- Closes a slip clutch on a servo: it holds down a disc spring, so that the spring's thrust stays inside the clutch.
- Spring: 18 mm outside diameter, rim bearing on this part with 198 N, up to 220 N after adjustment.
- Three M2 screws with 4 mm spacers, 14 mm from the axis at 30°, 150° and 270°, pull it toward the clutch's far side.
- A 9 mm hub on the servo's shaft passes through it and turns relative to it during a slip.
- The servo's fixed boss, 13 mm across, ends 2 mm from the spring side of this part, so the part and its running gap share those 2 mm.
- A fixed sheet stands 20 mm from the axis.
- Dry; no grease allowed. 40 a year.

Only 2 mm lies between spring and servo boss, so the plate must be thin and still carry 220 N. I make it 1 mm thick, which leaves 1 mm of running gap.

The spring's rim presses at 9 mm radius and the screws pull at 14 mm, so each lobe bends over 5 mm. At 220 N that is 73 N × 5 mm on a section 8 × 1 mm, or 275 MPa. Soft aluminium would yield. Hard 301 spring strip has several times that strength and stays flat, which keeps the spring's height and so the torque.

The shape is a 22 mm disc with three 8 mm lobes, so the whole rim is supported. The 9.2 mm bore runs free on the hub, and 2.4 mm holes pass the screws. Laser cutting suits hard strip, which would be awkward to drill; tumbling takes off the burrs.

The model, in OpenSCAD:

```openscad
// Back plate. Screwed to the drive plate through the spacers, it seats the disc spring's rim, so that no thrust leaves the clutch.

$fn = 96;
eps = 0.01;

M2_CLEAR = 2.4;
HORN_HUB = 9;
CLUTCH_R = 14;  // radius of the spacers' circle
CLUTCH_D = 22;  // diameter of the disc
CLUTCH_LOBE = 8;  // width of the lobes
CLUTCH_SHEET = 1;  // thickness
SPACER_ANGLES = [30, 150, 270];
CLUTCH_SCREWS = [for (a = SPACER_ANGLES) CLUTCH_R * [cos(a), sin(a)]];  // M2, tapped in the drive plate
CLUTCH_BORE = HORN_HUB + 0.2;
FILLET = 1;  // where the lobes meet the disc

// A disc with a lobe at each angle, a centre bore, and a hole at each spacer.
module clutch_face(angles, bore, hole) {
    difference() {
        offset(r = -FILLET) offset(delta = FILLET) {
            circle(d = CLUTCH_D);
            for (angle = angles)
                rotate(angle) hull() {
                    circle(d = CLUTCH_LOBE);
                    translate([CLUTCH_R, 0]) circle(d = CLUTCH_LOBE);
                }
        }
        circle(d = bore);
        for (p = CLUTCH_SCREWS)
            translate(p) circle(d = hole);
    }
}

linear_extrude(CLUTCH_SHEET)
    clutch_face(SPACER_ANGLES, CLUTCH_BORE, M2_CLEAR);
```
